Under each motor of our spraying drone sits a speed controller, in a housing closed from below by a cover. Please seal that joint against rain, fertiliser, pesticide and a garden hose.

Take the motor's axis as datum, with x outward along the arm. The cover's flange is 86 mm in diameter and has a tail toward the body: 29 mm wide, round-ended about x -38, blending into the circle with 6.5 mm radii. The housing's wall above it is 2 mm thick, from 82 to 86 mm diameter; along the tail its opening is 22 mm wide. Four round pilots, 5.9 mm across, stand on a 37 mm radius at 45° to x. They bottom when the faces are 0.8 mm apart, and nothing may get under them. The cover comes off for repairs. Quantity: 1,200 a year.

Since the pilots fix the gap at 0.8 mm, I only have to choose a sheet that is squeezed enough by it. EPDM 1 mm thick is pressed by 20%, which seals without loading the cover's screws much, and it stands up to water and fertiliser. Pesticides made up with oil or solvent swell it, though. Only its thin outer edge meets them, but it must be looked at whenever the cover is off, and renewed if it has swollen or gone soft.

The shape is a flat band that follows the flange's edge, tail included, so it can be laid on by eye. It is 2.5 mm wide. On the round part that covers the whole 2 mm wall and hangs 0.5 mm inside it. Its inner edge lies 40.5 mm from the axis, and the pilots reach 39.95 mm, so it clears them by 0.55 mm. A 3 mm band would clear them by only 0.05 mm. That is less than a rule die or the eye can hold, so it could ride up on a pilot, be trapped and hold the cover open. Along the tail the band's inner edges are 24 mm apart, just outside the 22 mm opening, so there the housing backs it over its full width.

It is cut from sheet with a rule die in one piece, so there is no joint to leak.

The model, in FreeCAD:

```python
"""Cover gasket."""

import math
import FreeCAD as App
import Part
from FreeCAD import Vector

BASE_D = 86
COVER_TAIL_W = 29
COVER_GASKET_W = 2.5  # clears the cover's pilots by 0.55
COVER_GASKET_T = 1
LAMP_X = -38
FILLET_R = 6.5


def cover_plan(diameter, inset=0):
    base_r = diameter / 2 - inset
    tail_r = COVER_TAIL_W / 2 - inset
    fillet_r = FILLET_R + inset

    # The fillet's centre, from its distances to the base and lamp centres
    to_base = base_r + fillet_r
    to_lamp = tail_r + fillet_r
    x = (to_base**2 - to_lamp**2 + LAMP_X**2) / (2 * LAMP_X)
    y = math.sqrt(to_base**2 - x**2)
    centre = Vector(x, y, 0)
    lamp = Vector(LAMP_X, 0, 0)

    # Where the fillet touches the base and the tail, and its middle
    on_base = centre * (base_r / to_base)
    on_tail = lamp + (centre - lamp) * (tail_r / to_lamp)
    middle = centre + ((on_base + on_tail) * 0.5 - centre).normalize() * fillet_r

    def below(p):
        return Vector(p.x, -p.y, 0)

    arcs = [
        Part.Arc(on_base, Vector(base_r, 0, 0), below(on_base)),
        Part.Arc(below(on_base), below(middle), below(on_tail)),
        Part.Arc(below(on_tail), Vector(LAMP_X - tail_r, 0, 0), on_tail),
        Part.Arc(on_tail, middle, on_base),
    ]
    return Part.Face(Part.Wire([arc.toShape() for arc in arcs]))


height = Vector(0, 0, COVER_GASKET_T)
outer = cover_plan(BASE_D).extrude(height)
inner = cover_plan(BASE_D, COVER_GASKET_W).extrude(height)
gasket = outer.cut(inner)

result = gasket
Part.show(result)
```
